Two of these hold the glass fuse on the outside of a vehicle switch; 100,000 a year. Datum: the rivet's centre on the board, x toward the wire terminal's leg, z up.

- Fuse: 6.35 mm diameter, caps 6.35 mm long, axis along x at z = 10. One clip finds its cap at x = -7.9 to -1.55, the other at x = -3.8 to 2.55. Grip at least 3 mm of either.
- A terminal foot, 6.8 mm wide and 1.2 mm thick, lies on this part under the same 2.3 mm rivet. Its M4 screw points back along the centre line at z = 7.5, with its tip at x = 3.5.
- Earthed tabs 1.2 mm high start 5.5 mm from the rivet along x, beyond 5 mm to the side. Keep 0.8 mm away.
- Current up to 30 A.
- Owners press the fuse in and lever it out by hand, many times. Vibration must not walk it out.

The part has to be a spring and a conductor at once, so it is phosphor bronze, 0.5 mm thick and tin plated. It is blanked flat and formed on a multi-slide.

Each jaw rises from a root wide enough for the terminal's foot and leans in to a narrow neck that seats the cap. It then follows the cap round, closes again above it and ends in a flared lip that leads the fuse in. I form the free jaws closer than this shape, for an estimated 8 N each. With friction of 0.3, the four jaws of a pair hold the fuse lengthwise with about 10 N; the clip itself has no end stop.

The jaws are 7.6 mm long. Upright, they would reach x = 3.8, past the screw's tip, so above z = 1.8 they rake back 13 degrees. At the fuse's axis they cover x = -5.7 to 1.9, gripping 4.1 mm of one cap and 5.7 mm of the other. Their feet stay 1.7 mm from the tabs.

The model, in OpenSCAD:

```openscad
// Fuse clip. The jaws are raked toward the middle of the fuse, away from the screw.

$fn = 96;
eps = 0.01;

RIVET_HOLE = 2.3;
FUSE_D = 6.35;
CLIP_T = 0.5;
CLIP_R = 1;
CLIP_L = 7.6;
CLIP_ROOT_Y = 5.9;
CLIP_LIP = 1.9;
FUSE_Z = 10;
CLIP_RAKE = 13;
CLIP_RAKE_Z = 1.8;
// degrees round the cap, and the run on to the neck: below and above
CLIP_SEAT = [32, 1.45];
CLIP_CATCH = [18, 1.2];

// A shape that is symmetric about its second axis.
function about_v(half) = concat(
    [for (i = [len(half) - 1 : -1 : 0]) [-half[i][0], half[i][1], half[i][2]]],
    half
);

function unit(v) = v / norm(v);
function left_of(d) = [-d[1], d[0]];

// One face of bent sheet, at a distance to the left of its middle line.
function bent_face(corners, thickness, distance) =
    let (
        points = [for (c = corners) [c[0], c[1]]],
        last = len(points) - 1,
        runs = [for (i = [0 : last - 1]) unit(points[i + 1] - points[i])]
    )
    [
        points[0] + distance * left_of(runs[0]),
        for (i = [1 : last - 1])
            let (
                before = runs[i - 1],
                after = runs[i],
                turn = atan2(cross(before, after), before * after),
                side = sign(turn),
                r = corners[i][2] + thickness / 2,
                setback = r * tan(abs(turn) / 2),
                centre = points[i] - before * setback + side * r * left_of(before),
                start = atan2(before[1], before[0]),
                steps = ceil($fn * abs(turn) / 360)
            )
            for (k = [0 : steps])
                let (a = start + turn * k / steps)
                centre - (side * r - distance) * [-sin(a), cos(a)],
        points[last] + distance * left_of(runs[last - 1])
    ];

// A sketch of bent sheet, from the corners of its middle line with their inner radii.
module bent(corners, thickness) {
    left = bent_face(corners, thickness, thickness / 2);
    right = bent_face(corners, thickness, -thickness / 2);
    polygon(concat(left, [for (i = [len(right) - 1 : -1 : 0]) right[i]]));
}

// The point a run along the tangent from an angle round the cap.
function on_cap(r, angle, run) = [
    r * cos(angle) - run * sin(angle),
    FUSE_Z + r * sin(angle) + run * cos(angle)
];

// Each jaw: root, a narrow neck that seats the fuse cap, belly, a wider neck that catches it, lead-in lip.
function clip_section() =
    let (
        below = CLIP_SEAT[0],
        above = CLIP_CATCH[0],
        r = (FUSE_D + CLIP_T) / 2,
        seat = on_cap(r, -below, -CLIP_SEAT[1]),
        belly = on_cap(r, above, -r * tan((above + below) / 2)),
        catch = on_cap(r, above, CLIP_CATCH[1]),
        lip = CLIP_LIP / sqrt(2)
    )
    about_v([
        [CLIP_ROOT_Y, CLIP_T / 2, CLIP_R],
        [seat[0], seat[1], CLIP_R],
        [belly[0], belly[1], FUSE_D / 2],
        [catch[0], catch[1], CLIP_R],
        [catch[0] + lip, catch[1] + lip, 0]
    ]);

top = 2 * FUSE_Z;
x = CLIP_L / 2;
shift = (top - CLIP_RAKE_Z) * tan(CLIP_RAKE);
side = [
    [x, -1], [x, CLIP_RAKE_Z], [x - shift, top],
    [-x - shift, top], [-x, CLIP_RAKE_Z], [-x, -1]
];

module clip() {
    difference() {
        intersection() {
            rotate([90, 0, 90])
                linear_extrude(height = 2 * CLIP_L, center = true)
                    bent(clip_section(), CLIP_T);
            rotate([90, 0, 0])
                linear_extrude(height = 2 * CLIP_L, center = true)
                    polygon(side);
        }
        translate([0, 0, -eps])
            cylinder(d = RIVET_HOLE, h = CLIP_T + 2 * eps);
    }
}

clip();
```
